At each end of a platform's leg, this cross-shaped joint body links the leg's fork to a channel. All sizes run from the point where its two axes meet. Along the long axis it turns between bronze washers whose faces are 107 mm apart, on two 14 mm pins, each entering 18 mm deep and ending in an M8 thread 13 mm long; their bearings are centred 64 mm out. Across it runs the fork's 12 mm pin, in a needle cup of 16 mm outside diameter and 14 mm length, with a 24 × 1.5 mm thrust washer on each side. The fork is 36 mm wide, has a slot of 17.3 mm, and tilts by up to 35°. The leg pushes or pulls with 3.9 kN at most. One platform has twelve, so 120 are needed each year.

At 3.9 kN the bearings put 1,950 N × 64 mm = 125 N m on the middle, where the eye is. The section left there has a modulus of about 1,270 mm³, so the stress is 98 MPa. Heat-treatable 42CrMo4 carries that easily, and also the pressure of the pins tightened into its ends.

The body is 28 mm bright bar, faced to 106.8 mm, which leaves 0.2 mm of side play. Each end is reamed to 14 mm and tapped M8 beyond. The pins are the running surfaces, so the body needs no hardening.

Milled flats bring the middle to 16 mm, to enter the slot. They are 64 mm long: at 35° of tilt the fork's cheeks still clear the round shoulders by about 2 mm. A recess 1 mm deep on each flat keeps a washer in place, and leaves exactly 14 mm for the needle cup. Chamfers of 1 mm help the body in between the washers.

CAD program (CadQuery, mm):

```python
"""Spider."""

import cadquery as cq

REAMING = 0.2  # a reamed hole is drilled this much smaller
PITCH = {4: 0.7, 5: 0.8, 6: 1, 8: 1.25, 10: 1.5, 16: 2}  # ISO 261, coarse
CHANNEL_W = 150
CHANNEL_WALL = 20
CHANNEL_GAP = CHANNEL_W - 2 * CHANNEL_WALL
NEEDLE_L = 14
WASHER_T = 1.5  # thrust washers
END_PLAY = 0.1
EYE_WASHER_D = 24
SPIDER_LEAD_IN = 1  # on a spider's ends and on the end washers, which finds a channel from 2 mm aside
SPIDER_D, SPIDER_W, SPIDER_FLAT_L, SPIDER_EYE = 28, 16, 64, 16
EYE_SEAT = SPIDER_EYE - 0.02  # N7: press fit of an HK1214 needle cup in steel
SPIDER_RECESS_D, SPIDER_RECESS = EYE_WASHER_D + 0.2, (SPIDER_W - NEEDLE_L) / 2  # the cup is pressed in flush, and lies between the washers
SPIDER_END = CHANNEL_GAP / 2 - WASHER_T - END_PLAY  # faced to suit, where welding has moved a channel's walls
TRUNNION_D = 14
TRUNNION_SUNK = 18
REAMER_SHORT = 0.5
TRUNNION_THREAD = 8
SPIDER_TAP = 33
LEAD = 0.3  # at the mouths of the eye and the trunnion holes


def tap_drill(d, depth, pitch=None):
    """Diameter and depth of the core hole for a blind thread."""
    pitch = pitch or PITCH[d]
    return round((d - pitch) * 10 + 0.01) / 10, depth + 2 * pitch


flat = (
    cq.Workplane("YZ", origin=(SPIDER_W / 2, 0, 0))
    .rect(SPIDER_D, SPIDER_FLAT_L)
    .extrude(SPIDER_W)
)

# half of the eye, a little past the middle, with the recess that keeps a thrust washer
seat_x = SPIDER_W / 2 - SPIDER_RECESS
eye = (
    cq.Workplane("XY")
    .polyline([
        (seat_x - SPIDER_W / 2, 0),
        (seat_x - SPIDER_W / 2, EYE_SEAT / 2),
        (seat_x - LEAD, EYE_SEAT / 2),
        (seat_x, EYE_SEAT / 2 + LEAD),
        (seat_x, SPIDER_RECESS_D / 2),
        (SPIDER_W / 2, SPIDER_RECESS_D / 2),
        (SPIDER_W / 2, 0),
    ])
    .close()
    .revolve(360, (0, 0, 0), (1, 0, 0))
)

# trunnion hole: reamed, drilled, tapped
core_d, core_depth = tap_drill(TRUNNION_THREAD, SPIDER_TAP)
trunnion_hole = (
    cq.Workplane("XZ")
    .polyline([
        (0, SPIDER_END),
        (TRUNNION_D / 2 + LEAD, SPIDER_END),
        (TRUNNION_D / 2, SPIDER_END - LEAD),
        (TRUNNION_D / 2, SPIDER_END - TRUNNION_SUNK + REAMER_SHORT),
        ((TRUNNION_D - REAMING) / 2, SPIDER_END - TRUNNION_SUNK + REAMER_SHORT),
        ((TRUNNION_D - REAMING) / 2, SPIDER_END - TRUNNION_SUNK),
        (TRUNNION_THREAD / 2, SPIDER_END - TRUNNION_SUNK),
        (TRUNNION_THREAD / 2, SPIDER_END - SPIDER_TAP),
        (core_d / 2, SPIDER_END - SPIDER_TAP),
        (core_d / 2, SPIDER_END - core_depth),
        (0, SPIDER_END - core_depth),
    ])
    .close()
    .revolve(360, (0, 0, 0), (0, 1, 0))
)

spider = (
    cq.Workplane("XY")
    .cylinder(2 * SPIDER_END, SPIDER_D / 2)
    .edges("%CIRCLE")
    .chamfer(SPIDER_LEAD_IN)
    .cut(flat)
    .cut(flat.mirror("YZ"))
    .cut(eye)
    .cut(eye.mirror("YZ"))
    .cut(trunnion_hole)
    .cut(trunnion_hole.mirror("XY"))
)

result = spider
```
